Two rail trolleys carry a long member from which a pallet hanger swings. Taking the point midway between the trolleys, at the member's mid-height, as datum: upright swivel sleeves of 70 mm diameter pass through it at ±825 mm, and the hanger's pivots pull down with 7.5 kN each under it at ±680 mm. Damper arms join both its sides at ±804 mm, a target's carrier closes it at -990 mm and a plain plate at +950 mm, and an M5 screw holds a cable clip on top at +150 mm, 28 mm off centre. The trolleys' undersides are 68 mm above the datum and the hanger's top is 150 mm below. 60 a year, indoors.

Between the pivots the member bends under 7.5 kN x 145 mm = 1.1 kNm. A closed section also gives flat sides for the damper arms and a flat underside for the pivots.

I saw it from 100 x 120 x 5 mm S355 hollow section, 1,940 mm long. Its section modulus of about 70,000 mm³ keeps the stress at 16 MPa. The 120 mm height leaves 8 mm under the trolleys and 90 mm below for the pivots.

The sleeves' holes are 70.3 mm and pass through top and bottom. They leave 15 mm of width at each side, where the bar bends little, and the two webs carry the pull to the sleeves. The holes are milled from both sides. They don't make the two sleeves parallel: each can lean by its 0.3 mm of play over the bar's height, and the welds pull it further. So the sleeves are welded in with stock left in their bores, and both are then bored to size in one clamping on a long table, before the damper arms are welded on. The clip's M5 thread is cut straight into the 5 mm wall.

CAD program (FreeCAD, mm):

```python
"""Load bar."""

import FreeCAD as App
import Part
from FreeCAD import Vector

TROLLEY_X = 825
LOAD_BAR = (100, 120, 5, 10)  # EN 10219 hollow section: w, h, wall, r
LOAD_BAR_TAIL = -990
LOAD_BAR_NOSE = 950
SLEEVE_D = 70
CLIP_AT = (150, -70, 3436)
Z = Vector(0, 0, 1)
BOTH = (-1, 1)


def rounded_bar(w, h, r):
    length = LOAD_BAR_NOSE - LOAD_BAR_TAIL
    bar = Part.makeBox(length, w, h, Vector(LOAD_BAR_TAIL, -w / 2, -h / 2))
    return bar.makeFillet(r, [e for e in bar.Edges if abs(e.Length - length) < 1e-6])


def hollow_section(w, h, wall, r):
    return rounded_bar(w, h, r).cut(rounded_bar(w - 2 * wall, h - 2 * wall, r - wall))


def drill(at, along, d, depth):
    return Part.makeCylinder(d / 2, depth + 2, at - along, along)


SLEEVE_HOLE = SLEEVE_D + 0.3


def make_load_bar():
    w, h, wall, r = LOAD_BAR
    holes = [drill(Vector(s * TROLLEY_X, 0, h / 2), -Z, SLEEVE_HOLE, h) for s in BOTH]
    holes.append(drill(Vector(CLIP_AT[0], -28, h / 2), -Z, 5, wall))
    return hollow_section(w, h, wall, r).cut(holes)


result = make_load_bar()
Part.show(result)
```
